In a toy's gearbox, one gear must pass about 13 N mm in normal running and slip at about 35 N mm when a child holds a leg. It sits loose on a 2 mm axle, against a nylon flange 9.6 mm across whose face is the datum. The flange has four radial grooves at 90°, from 1.9 to 3.9 mm off the axis, 0.7 mm deep, about 1.3 mm wide at the face and 0.4 mm at the floor. A spring 4 mm across pushes the gear onto the flange with about 5.4 N; its end lies 2.65 mm from the datum. A nylon pinion with 10 teeth, module 0.5 and profile shift +0.35 drives the gear at 10.5 mm centres, and its teeth span from 0.35 mm beyond the datum to 3.65 mm on the spring's side, where a wheel 15.6 mm across, moulded on the pinion, begins. The ratio is 3.2, the gears are greased, and the toy sells 200,000 a year.

A ratio of 3.2 to a 10-tooth pinion gives 32 teeth, with a shift of −0.35 to keep the 10.5 mm centres. I mould the gear in acetal, which runs well on the nylon pinion and flange.

The gear is 2.6 mm wide and fills the space between flange and spring. Four ridges on its face fit the grooves: 0.7 mm high, 1.4 mm wide at the root and 0.4 mm at the top. Their flanks stand at about 55°. With 5.4 N at a mean radius of 2.9 mm and friction near 0.15, they ride out at 5.4 × 2.9 × 2.05 = 32 N mm, and the spring's force rises as they lift.

To slip, the gear must back off 0.7 mm. The pinion's teeth reach 1 mm past it on that side, so it stays in mesh and clears the pinion's wheel by 0.3 mm. The bore is 2.15 mm, so it can turn and slide on the axle. A ring-shaped recess 1.1 mm deep evens the wall and leaves a 4.6 mm hub for the spring.

The part in CadQuery (millimetres):

```python
"""Clutch gear. The axle runs along z; the flange's face, which is the datum, lies at z = 6.65, and the spring's end at z = 4."""

import math
import cadquery as cq

CRANK_Z = 87
FRONT_X = -8
REAR_X = 15


def tan(degrees):
    return math.tan(math.radians(degrees))


def sin(degrees):
    return math.sin(math.radians(degrees))


def cos(degrees):
    return math.cos(math.radians(degrees))


MODULE, SHIFT, BACKLASH = 0.5, 0.35, 0.12
PINION_TEETH = 10
SECOND_TEETH = 30
CLUTCH_TEETH = 32
CRANK_TEETH = 36
FRONT = (FRONT_X, CRANK_Z)
CLUTCH = ((FRONT_X + REAR_X) / 2, CRANK_Z)
SECOND = (CLUTCH[0], CRANK_Z + MODULE * (CLUTCH_TEETH + PINION_TEETH) / 2)
CROWN_WAY, CROWN_REACH = 150, MODULE * (SECOND_TEETH + PINION_TEETH) / 2
CROWN = (SECOND[0] + CROWN_REACH * cos(CROWN_WAY), SECOND[1] + CROWN_REACH * sin(CROWN_WAY))
CLUTCH_Y = (4, 6.6)
AXLE_D = 2
GEAR_BORE = AXLE_D + 0.15
DETENT = 0.7


def teeth_between(teeth, shift, z0, z1):
    """Involute teeth of 20 degrees, the first of them on the x axis."""
    pitch = MODULE * teeth / 2
    base = pitch * cos(20)
    root = pitch + MODULE * (shift - 1.25)
    tip = pitch + MODULE * (shift + (0.8 if shift > 0 else 0.95))
    start = max(base, root + 0.1)
    middle = (start + tip) / 2

    def involute(r):
        t = math.acos(min(base / r, 1))
        return math.degrees(math.tan(t) - t)

    def half(r):
        thickness = MODULE * (math.pi / 2 + 2 * shift * tan(20)) - BACKLASH / 2
        return math.degrees(thickness / (2 * pitch)) + involute(pitch) - involute(r)

    def spot(r, k, way):
        a = 360 * k / teeth + way * half(max(r, start))
        return (r * cos(a), r * sin(a))

    profile = cq.Workplane("XY", origin=(0, 0, z0)).moveTo(*spot(root, 0, -1))
    for k in range(teeth):
        if k > 0:
            profile = profile.lineTo(*spot(root, k, -1))
        profile = (
            profile.lineTo(*spot(start, k, -1))
            .threePointArc(spot(middle, k, -1), spot(tip, k, -1))
            .lineTo(*spot(tip, k, 1))
            .threePointArc(spot(middle, k, 1), spot(start, k, 1))
            .lineTo(*spot(root, k, 1))
        )
    return profile.close().extrude(z1 - z0)


def detents(z):
    """Four ridges across the clutch's face; they ride out of their grooves at about 35 N mm."""
    ridge = (
        cq.Workplane("YZ", origin=(1.9, 0, z))
        .polyline([(-0.75, -0.1), (0.75, -0.1), (0.2, DETENT), (-0.2, DETENT)])
        .close()
        .extrude(2)
    )
    return [ridge.rotate((0, 0, 0), (0, 0, 1), 90 * k) for k in range(4)]


def meshed(a, teeth_a, phase_a, b, teeth_b):
    """The angle at which the gear at b puts a gap against the teeth of the gear at a."""
    way = math.degrees(math.atan2(a[1] - b[1], b[0] - a[0]))
    return (way + 180 + ((way - phase_a) * teeth_a + 180) / teeth_b) % (360 / teeth_b)


PHASES = {"last": meshed(FRONT, CRANK_TEETH, 0, CLUTCH, PINION_TEETH), "crown": 0}
PHASES["second"] = meshed(CROWN, PINION_TEETH, PHASES["crown"], SECOND, SECOND_TEETH)
PHASES["clutch"] = meshed(SECOND, PINION_TEETH, PHASES["second"], CLUTCH, CLUTCH_TEETH)

start, end = CLUTCH_Y
gear = teeth_between(CLUTCH_TEETH, -SHIFT, start, end)
for d in detents(end):
    gear = gear.union(d.rotate((0, 0, 0), (0, 0, 1), PHASES["last"] - PHASES["clutch"]))

bore = cq.Workplane("XY", origin=(0, 0, start - 1)).circle(GEAR_BORE / 2).extrude(end - start + 2)
recess = cq.Workplane("XY", origin=(0, 0, start - 1)).circle(11.8 / 2).circle(4.6 / 2).extrude(2.1)

result = gear.cut(bore).cut(recess)
```
